- Tool plate on the slider of a small upright axis.
- Datum: plate centre, z = 0 on the slider's seat, x along the stroke.
- Slider: M3 threads at (±38, ±30), 3 mm dowels standing up at (0, ±30). A fixed cover strip passes 1.2 mm below z = 0.
- Tool: four M5 at (±20, ±20) and two 3 mm dowels at (0, ±20), on the outer face.
- A light cover piece screws to each end, with two M3 40 mm apart. A sensor flag goes on the +y side, with two M3 20 mm apart.
- Load: 5 kg with the tool, and 360 N along x or y, or 1440 N either way along z, if the tool runs onto something.
- Room: 100 mm along x, 70 mm across, 12 mm thick.
- 100 a year, used indoors.

The tool's M5 threads run through the full 10 mm of 6061, for the most hold. The price is that a tool screw reaching more than about 11 mm in would touch the strip; the user must keep to 10 mm.

The plate is 90 x 68 x 10 mm. Its own four M3 heads are sunk 4 mm, so a flat tool can lie over them, and 6 mm remains under each head.

For location on the slider there is one reamed hole and one slot pointing at it, so the pins need no exact spacing. The tool's two dowel holes are reamed 3 H7, 6 mm deep, from the outer face.

The edge threads for the end covers and the flag lie at mid-thickness. The faces are milled from both sides, and the edges are drilled in a jig.

The model, in build123d:

```python
"""Z table."""

from dataclasses import dataclass
from functools import cache
from build123d import *

PITCH = {3: 0.5, 4: 0.7, 5: 0.8, 6: 1, 8: 1.25}
TAP_DRILL = {3: 2.5, 4: 3.3, 5: 4.2, 6: 5, 8: 6.8}
CLEARANCE = {3: 3.4, 4: 4.5, 5: 5.5, 6: 6.6, 8: 9}
COUNTERBORE = {3: 6, 4: 7.5, 5: 10, 6: 11, 8: 14}
LEAD_IN = 0.5
SHAFT_PLAY = 0.02
DOWEL_SLOT_TRAVEL, DOWEL_SLOT_DEPTH = 1, 6  # of two dowels, one stands in a hole and the other in a slot
REAM_UP_TO, REAM_STOCK, REAM_RUN_OUT = 10, 0.2, 1
WING_SIDE_SPAN = 20
TABLE_L = 90
SLIDER_W = 68
TABLE_T = 10
TABLE_HOLES = (76, 60)
TABLE_SINK = 4
TABLE_DOWEL = 3
TOOL_HOLES = (40, 40)  # four M5 and two 3 H7
END_CAP_SPAN = 40
WAYS = {"+X": (1, 0, 0), "-X": (-1, 0, 0), "+Y": (0, 1, 0), "-Y": (0, -1, 0), "+Z": (0, 0, 1), "-Z": (0, 0, -1)}
STANDING = (Align.CENTER, Align.CENTER, Align.MIN)
HANGING = (Align.CENTER, Align.CENTER, Align.MAX)


def pair(span):
    return (-span / 2, span / 2)


def corners(along, across):
    return [(a, b) for a in pair(along) for b in pair(across)]


@dataclass
class Holes:
    """Like holes in the face that looks along `face` at `level`; `spots` are their other two coordinates."""

    face: str
    level: float
    spots: list
    d: float
    depth: float
    through: bool = True
    fit: bool = False  # H7, with a lead-in
    tap: float = 0
    tap_depth: float = 0
    sink_d: float = 0
    sink_depth: float = 0
    cone_d: float = 0
    far_lead_in: bool = False  # the pin comes in from the other side
    travel: float = 0  # a slot is this much longer than wide
    toward: tuple = ()  # the spot that the slot points at

    @property
    def reamed(self):
        return self.fit and self.d <= REAM_UP_TO

    @property
    def drill(self):
        return round(self.d - REAM_STOCK, 1) if self.reamed else self.d

    def on_face(self, spot):
        k = "XYZ".index(self.face[1])
        return (*spot[:k], self.level, *spot[k:])

    @property
    def mouths(self):
        return [self.on_face(spot) for spot in self.spots]

    def slot(self, wider=0):
        """The slot's outline on its face."""
        middle = Vector(self.mouths[0])
        with BuildSketch(Plane(middle, Vector(self.on_face(self.toward)) - middle, WAYS[self.face])) as outline:
            SlotCenterToCenter(self.travel, self.d + 2 * wider)
        return outline.sketch


def tapped(face, level, spots, m, depth, through=False):
    drilled = depth if through else depth + 2 * PITCH[m]
    return Holes(face, level, spots, TAP_DRILL[m], drilled, through, tap=m, tap_depth=depth)


def cleared(face, level, spots, m, depth, sink=0):
    return Holes(face, level, spots, CLEARANCE[m], depth, sink_d=COUNTERBORE[m] if sink else 0, sink_depth=sink)


def fitted(face, level, spots, d, depth, through=False, far_lead_in=False):
    return Holes(face, level, spots, d, depth, through, fit=True, far_lead_in=far_lead_in)


def slotted(face, level, dowels, d, travel=DOWEL_SLOT_TRAVEL):
    """A blind slot for the second of two dowels. It points at the first, so that their distance may scatter."""
    return Holes(face, level, dowels[1:], d + SHAFT_PLAY, DOWEL_SLOT_DEPTH, False, travel=travel, toward=dowels[0])


def cut_holes(groups):
    """Cuts the holes in the part that is being built."""
    for holes in groups:
        if holes.travel:
            extrude(holes.slot(), amount=-holes.depth, mode=Mode.SUBTRACT)
            extrude(holes.slot(LEAD_IN), amount=-LEAD_IN, taper=45, mode=Mode.SUBTRACT)
            continue
        with Locations(*[Plane(mouth, z_dir=WAYS[holes.face]) for mouth in holes.mouths]):
            if holes.sink_d:
                CounterBoreHole(holes.d / 2, holes.sink_d / 2, holes.sink_depth, holes.depth)
            elif holes.cone_d:
                CounterSinkHole(holes.d / 2, holes.cone_d / 2, holes.depth, 90)
            else:
                Hole(holes.d / 2, holes.depth)
            if holes.fit:
                Cone(holes.d / 2, holes.d / 2 + LEAD_IN, LEAD_IN, align=HANGING, mode=Mode.SUBTRACT)
            if holes.far_lead_in:
                with Locations((0, 0, -holes.depth)):
                    Cone(holes.d / 2 + LEAD_IN, holes.d / 2, LEAD_IN, align=STANDING, mode=Mode.SUBTRACT)
            if holes.tap:
                Hole(holes.tap / 2, holes.tap_depth)
            if holes.reamed and not holes.through:
                Hole(holes.drill / 2, holes.depth + REAM_RUN_OUT)


TABLE_DOWELS = [(0, y) for y in pair(TABLE_HOLES[1])]
END_CAP_SPOTS = [(y, TABLE_T / 2) for y in pair(END_CAP_SPAN)]
Z_TABLE_HOLES = {
    "slider": cleared("+Z", TABLE_T, corners(*TABLE_HOLES), 3, TABLE_T, TABLE_SINK),
    "dowel": fitted("-Z", 0, TABLE_DOWELS[:1], TABLE_DOWEL, TABLE_T, True),
    "dowel slot": slotted("-Z", 0, TABLE_DOWELS, TABLE_DOWEL),
    "tool": tapped("+Z", TABLE_T, corners(*TOOL_HOLES), 5, TABLE_T, True),
    "tool dowels": fitted("+Z", TABLE_T, [(0, y) for y in pair(TOOL_HOLES[1])], TABLE_DOWEL, 6),
    **{face: tapped(face, x, END_CAP_SPOTS, 3, 7) for face, x in zip(("-X", "+X"), pair(TABLE_L))},
    "flag": tapped("+Y", SLIDER_W / 2, [(x, TABLE_T / 2) for x in pair(WING_SIDE_SPAN)], 3, 6),
}


@cache
def make_z_table():
    with BuildPart() as table:
        Box(TABLE_L, SLIDER_W, TABLE_T, align=STANDING)
        cut_holes(Z_TABLE_HOLES.values())
    return table.part


result = make_z_table()
```
